- Upper half of the body of a 95 g toy quadcopter; 100,000 a year. Splashed, and dropped from 1 m.
- Datum, mm: floor z = 0, bow −y, left +x.
- Lower shell: joint at z = 37, |x| ≤ 33, y −47.5 to 55.5. Screws of 1.7 mm rise through it at (0, −37), (±26, −4), ending at z = 40.4, and at (0, 27.4), (0, 47.2), ending at 42.
- Rotor rings, radius 29.5, at (±34.5, −37) and (±34.5, 38). Two 3 mm lamps lie half in this part at z = 37, facing the front rotors' axes from (±15.4, −12.6).
- The rear rings tilt on an 8 mm shaft along x at y = 38, z = 37, half in this part and pushed up by 6 to 10 N. Stop its lug at y = 39.8.
- Battery pack, 11.4 × 45.2, enters from above at (0, 0.4). Its barbs need ledges at z = 45, |x| = 15.65, y −5.6 to 0.7. The saddle on top of it comes down to z = 49.2 from y −15.8 to 5, widening from 14 at its front to 36 at y −9, and to 56.6 behind that, 15 wide, as far as y 23.1.
- Hold down a tub whose top is at z = 48.15, and the 3 × 6.4 pin housing in it at (−9.3, −3.6), top at 48.1. Two 1 mm contact pins, 2.8 apart along y, and a key that reaches 1 mm toward +x from their middle, rise from the housing through this part to z = 52.1.
- Switch knob, 1.5 square, travel 2 along y, at (−22.4, 2.3). The switch's body under it, 3.6 × 8.6, has its top at z = 41.4.

The rings leave a tail only 8 mm wide at the shaft, and that shapes this part. The bearing is two lands, from 2.1 mm off centre out to each flank at 4 mm, bored to 8.2 mm. A rib starting at y = 39.8 stops the lug.

I mould it in ABS, which is stiff and holds self-tapping screws, with 1 mm walls. The front three screws reach 3.4 mm, two diameters, into 3.6 mm bosses with 1.35 mm pilots; the two beside the shaft reach 5 mm.

The openings in the top widen upward by 1° so that the mould can form them without slides. The recess round the battery opening has its underside at z = 48.2, which traps the tub with 0.05 mm to spare. Two lips beside it give the pack's barbs their ledges. The switch slot is 2.1 × 4.1 mm at its narrowest, 0.3 mm clear of the knob all round. Beside the slot the sloping underside alone would foul the switch: it would be at z = 41.37 over the body's outer edge, 0.03 mm too low. So it is relieved to z = 41.6 from x = −24.4 to −23.1, where the relief runs out into the slope, and over y −2.2 to 6.8. That gives 0.2 mm of air and leaves 0.7 mm of wall.

The part in CadQuery (millimetres):

```python
"""Canopy."""

import math
import cadquery as cq

ROTOR_X, FRONT_Y, REAR_Y = 34.5, -37, 38
SPLIT_Z = 37  # the shells meet here, and the rear pods tilt at this height
SIDES = (1, -1)
LAMP_ANGLE = 128
WALL, DRAFT = 1, 1
FRONT_BAY_R, REAR_BAY_R, TAIL_HALF = 30, 31, 4
BAYS = ((ROTOR_X, FRONT_Y, FRONT_BAY_R), (TAIL_HALF + REAR_BAY_R, REAR_Y, REAR_BAY_R))  # the rear bays widen toward the waist, where the swinging rings pass
BODY_PLAN = ((3.2, -47.5), (6.5, -43), (33, -12), (33, 13), (6.5, 47), (5.5, 55.5))
CANOPY_SIDE = ((-52, 30, 2), (-52, 38, 2), (-43.5, 47.3, 10), (-29.5, 60.3, 4), (-24, 60.8, 8), (-18.6, 62.7, 2), (-14.5, 58, 2), (23.6, 58, 1.2), (24.3, 63, 1.8),
               (29.5, 63, 3), (37, 48, 5), (41, 45.3, 5), (53, 44.6, 3), (60, 38, 2), (60, 30, 2))  # y, z, corner radius
CANOPY_FRONT = ((36, 28, 2), (36, 40, 2), (20.7, 43.1, 1.2), (20.3, 45, 1.5), (7.5, 67, 2))
SHOULDER_R, EDGE_R = 1.5, 0.9
DECK_Z, COWL_BED_Z, PANEL_FOOT, FOOTBOARD_Z = 56.4, 60.3, 49.2, 45.3
FOOTWELL_FRONT = ((5.4, 68), (8.2, 56), (13, FOOTBOARD_Z), (30, FOOTBOARD_Z), (30, 68))
FOOTWELL_PLAN = ((4, 5.3), (31, 5.3), (31, 40), (4, 40))
SHIELD = ((0, -6.8), (3.7, 3.6), (2.3, 5.8))  # across and up the bonnet
SHIELD_Y, SHIELD_H = -34.2, 0.8
SCREW_L = 7
PILOT_D = 1.35
BOSS_D = 3.6
PILOT_SPARE = 0.55
NOSE_SCREW, WAIST_SCREW, SEAT_SCREW, TAIL_SCREW = (0, FRONT_Y), (26, -4), (0, 27.4), (0, 47.2)  # the last two hold the tilt bearing shut
BODY_SCREWS = (NOSE_SCREW, WAIST_SCREW, (-WAIST_SCREW[0], WAIST_SCREW[1]), SEAT_SCREW, TAIL_SCREW)
SCREW_SEATS = (33.4, 33.4, 33.4, 35, 35)
RIB = 0.9
LAMP_D = 3
LAMP_R = FRONT_BAY_R + WALL + 1.15
SWITCH_AT = (-22.4, 2.3)
SWITCH_BODY, SWITCH_TOP, SWITCH_AIR = (3.6, 8.6), 41.4, 0.2
SWITCH_TRAVEL = 2
KNOB = (1.5, 1.5, 3)
JOURNAL_D, JOURNAL_PLAY, JOURNAL_REACH = 8, 0.2, 6.6
CHEEK_X, CHEEK_L = 2.1, 10.4  # the shaft bears in both shells from here out to their flanks
WEB_T = 1.8
LUG_T = 3.6
PACK_Y = 0.4
PACK_L = 45.2
PACK_W = 11.4
PACK_PLAY = 0.2
CONNECTOR_AT = (-9.3, -3.6)
BAY_TOP = PANEL_FOOT - WALL - 0.05
SADDLE_PLAN = ((PACK_W / 2 - 0.05, PACK_Y - PACK_L / 2), (PACK_W / 2 - 0.05, -15.8), (7, -15.8), (12, -14), (16.4, -11.2), (17.4, -10), (18.5, -7.5), (18.5, 4.8), (15.2, 4.6), (13.8, 3.2), (12.3, -0.3), (9.5, 0), (9.5, 4.7), (7.4, 5.2), (6.8, 23.1))
WELL_PLAN = ((7, -16.1), (12.1, -14.3), (18.4, -10.4), (22, -6), (22, 5.6))  # the canopy's recess under the saddle
NOTCH_Y = (-6.7, 1.8)
LATCH_SLIT = 1.1
LATCH_FACE = 15.4
LATCH_PLAY = 0.25
CATCH_Z = 45


def both_sides(half):
    """A whole outline from its +x half."""
    return [*half, *((-p[0], *p[1:]) for p in reversed(half) if p[0])]


def grown(points, by):
    """A polygon with each side moved outward."""
    turn = math.copysign(1, sum(a[0] * b[1] - a[1] * b[0] for a, b in zip(points, [*points[1:], points[0]])))
    spots = [cq.Vector(x, y) for x, y in points]
    out = []
    for k, p in enumerate(spots):
        a, b = (p - spots[k - 1]).normalized(), (spots[(k + 1) % len(spots)] - p).normalized()
        moved = p + cq.Vector(a.y + b.y, -a.x - b.x) * (turn * by / (1 + a.dot(b)))
        out.append((moved.x, moved.y))
    return out


def drafted(points, start, end, by=0.0, draft=DRAFT):
    """An upright prism that narrows from z = start to z = end by its draft."""
    lean = abs(end - start) * math.tan(math.radians(draft))
    return (
        cq.Workplane("XY", origin=(0, 0, start))
        .polyline(grown(points, by)).close()
        .workplane(offset=end - start)
        .polyline(grown(points, by - lean)).close()
        .loft(ruled=True)
    )


def post(x, y, d, start, end, draft=DRAFT):
    """A round boss or pin of diameter d at z = start, which widens toward z = end."""
    top_r = d / 2 + abs(end - start) * math.tan(math.radians(draft))
    return (
        cq.Workplane("XZ")
        .polyline([(0, start), (d / 2, start), (top_r, end), (0, end)]).close()
        .revolve(360, (0, 0, 0), (0, 1, 0))
        .translate((x, y, 0))
    )


def rect(x0, x1, y0, y1):
    return [(x0, y0), (x1, y0), (x1, y1), (x0, y1)]


def narrowed(points, by):
    """An outline with its sides moved in, and its corners with them."""
    return [(*p, q[2] - by) for p, q in zip(grown([q[:2] for q in points], -by), points)]


def round_slab(plane, points, reach, inset):
    """An outline with round corners, extruded to both sides of its plane."""
    corners = narrowed(points, inset)
    spots = [cq.Vector(x, y) for x, y, _ in corners]
    section = cq.Workplane(plane).workplane(offset=-reach)
    for k, p in enumerate(spots):
        a, b = (spots[k - 1] - p).normalized(), (spots[(k + 1) % len(spots)] - p).normalized()
        half, r = a.getAngle(b) / 2, corners[k][2]
        start, end = p + a * (r / math.tan(half)), p + b * (r / math.tan(half))
        middle = p + (a + b).normalized() * (r / math.sin(half) - r)
        section = section.lineTo(start.x, start.y) if k else section.moveTo(start.x, start.y)
        section = section.threePointArc((middle.x, middle.y), (end.x, end.y))
    return section.close().extrude(2 * reach)


def pair(shape):
    return shape.union(shape.mirror("YZ"))


def body_plan(end, inset):
    """The room between the four rings, drafted from the split to z = end."""
    start = SPLIT_Z - inset
    plan = drafted(both_sides(BODY_PLAN), start, end, -inset)
    for side in SIDES:
        for x, y, r in BAYS:
            plan = plan.cut(post(side * x, y, 2 * (r + inset), start, end))
    return plan


def scoop(front, plan, by):
    """A hollow in the canopy: a section across the body, within an outline from above."""
    return (
        cq.Workplane("XZ", origin=(0, 60, 0))
        .polyline(grown(front, by)).close()
        .extrude(120)
        .intersect(drafted(plan, 42, 70, by, -DRAFT))
    )


def canopy_form(inset):
    form = (
        round_slab("YZ", CANOPY_SIDE, 40, inset)
        .intersect(round_slab("XZ", both_sides(CANOPY_FRONT), 62, inset))
        .edges("not |X").filter(lambda e: e.Center().z > 48)
        .fillet(SHOULDER_R - inset)
        .intersect(body_plan(66, inset))
    )
    if not inset:
        # The upper rim of the walls that rise from the split
        form = (
            form.faces("not |Z").filter(lambda f: f.BoundingBox().zmin < SPLIT_Z + 0.5)
            .edges().filter(lambda e: e.BoundingBox().zmin > SPLIT_Z + 1)
            .fillet(EDGE_R)
        )
    return (
        form
        .cut(drafted(both_sides(WELL_PLAN), PANEL_FOOT - inset, 66, inset, -DRAFT))
        .cut(drafted(rect(-21, 21, 0, SADDLE_PLAN[-1][1] + PACK_PLAY), DECK_Z - inset, 66, inset, -DRAFT))
        .cut(pair(scoop(FOOTWELL_FRONT, FOOTWELL_PLAN, inset)))
        .cut(drafted(rect(-6.6, 6.6, -31, -14), COWL_BED_Z - inset, 66, inset, -10))
    )


def bonnet():
    (y0, z0, _), (y1, z1, _) = CANOPY_SIDE[2:4]
    y = SHIELD_Y - 0.8
    return cq.Plane(origin=(0, y, z0 + (z1 - z0) * (y - y0) / (y1 - y0)), xDir=(1, 0, 0), normal=(0, z0 - z1, y1 - y0))


def split_seats():
    """What lies half in each shell: the rear frame's journals and the lamps."""
    journals = (
        cq.Workplane("YZ", origin=(-JOURNAL_REACH, REAR_Y, SPLIT_Z))
        .circle((JOURNAL_D + JOURNAL_PLAY) / 2)
        .extrude(2 * JOURNAL_REACH)
    )
    lamp = cq.Workplane("YZ", origin=(FRONT_BAY_R - 0.5, 0, 0)).circle((LAMP_D + 0.1) / 2).extrude(LAMP_R - FRONT_BAY_R + 0.5)
    return [journals,
            *(lamp.rotate((0, 0, 0), (0, 0, 1), 90 + side * (LAMP_ANGLE - 90)).translate((side * ROTOR_X, FRONT_Y, SPLIT_Z)) for side in SIDES)]


def cheeks(end):
    """The two lands of the tilt bearing in one shell, from the split to z = end."""
    return pair(drafted(rect(CHEEK_X, 8, REAR_Y - CHEEK_L / 2, REAR_Y + CHEEK_L / 2), SPLIT_Z, end, draft=-0.55))


def pack_openings():
    """Ways through the canopy for the battery case, its two latches and the contact pins in the tub."""
    (x, y), (start, end) = CONNECTOR_AT, NOTCH_Y
    return [drafted(rect(-PACK_W / 2, PACK_W / 2, PACK_Y - PACK_L / 2, PACK_Y + PACK_L / 2), PANEL_FOOT - 2, 66, PACK_PLAY - 0.05, -DRAFT),
            pair(drafted(rect(LATCH_FACE - 2.1, LATCH_FACE + LATCH_PLAY, start + LATCH_SLIT - 0.3, end - LATCH_SLIT + 0.3), CATCH_Z - 0.2, PANEL_FOOT + 1, draft=-DRAFT)),
            drafted(rect(x - 1.25, x + 1.25, y - 2.3, y + 2.3), BAY_TOP - 0.5, PANEL_FOOT + 1, draft=-DRAFT)]


def switch_room():
    """Relieves the sloping underside over the outer edge of the switch's body."""
    (x, y), (w, l) = SWITCH_AT, SWITCH_BODY
    return drafted(rect(x - w / 2, x + w / 2, y - l / 2, y + l / 2), SWITCH_TOP + SWITCH_AIR, 40, SWITCH_AIR, -DRAFT)


def switch_slot():
    x, y = SWITCH_AT
    return drafted(rect(x - KNOB[0] / 2, x + KNOB[0] / 2, y - (KNOB[1] + SWITCH_TRAVEL) / 2, y + (KNOB[1] + SWITCH_TRAVEL) / 2), 41, 45, 0.3, -DRAFT)


def make_canopy():
    inside = cheeks(60)
    for x, y in BODY_SCREWS:
        inside = inside.union(post(x, y, BOSS_D, SPLIT_Z, 64, 0.55))
    inside = (
        inside
        .union(drafted(rect(-RIB / 2, RIB / 2, PACK_Y + PACK_L / 2 + 0.8, SEAT_SCREW[1]), BAY_TOP + 0.05, 64, draft=-0.55))  # ties the seat screw's boss to the deck, and holds the tub down
        # A rib ahead of the tail screw, which the lug meets when the pods lie flat
        .union(drafted(rect(-WEB_T / 2 + 0.1, WEB_T / 2 - 0.1, REAR_Y + LUG_T / 2, TAIL_SCREW[1]), SPLIT_Z + JOURNAL_D / 2 + 0.3, 50, draft=-0.55))
        # Lips that the saddle's latches catch under
        .union(pair(drafted(rect(LATCH_FACE, LATCH_FACE + LATCH_PLAY + WALL, NOTCH_Y[0] + LATCH_SLIT, NOTCH_Y[1] - LATCH_SLIT), CATCH_Z, PANEL_FOOT, draft=-DRAFT)))
        .intersect(canopy_form(WALL / 2))
    )
    shield = cq.Workplane(bonnet()).workplane(offset=-0.1).polyline(both_sides(SHIELD)).close().extrude(SHIELD_H, taper=45)
    canopy = canopy_form(0).union(shield).cut(canopy_form(WALL)).union(inside)
    for opening in (*pack_openings(), switch_slot(), switch_room(), *split_seats()):
        canopy = canopy.cut(opening)
    for (x, y), z in zip(BODY_SCREWS, SCREW_SEATS):
        canopy = canopy.cut(cq.Workplane("XY", origin=(x, y, z)).circle(PILOT_D / 2).extrude(SCREW_L + PILOT_SPARE))
    return canopy


result = make_canopy()
```
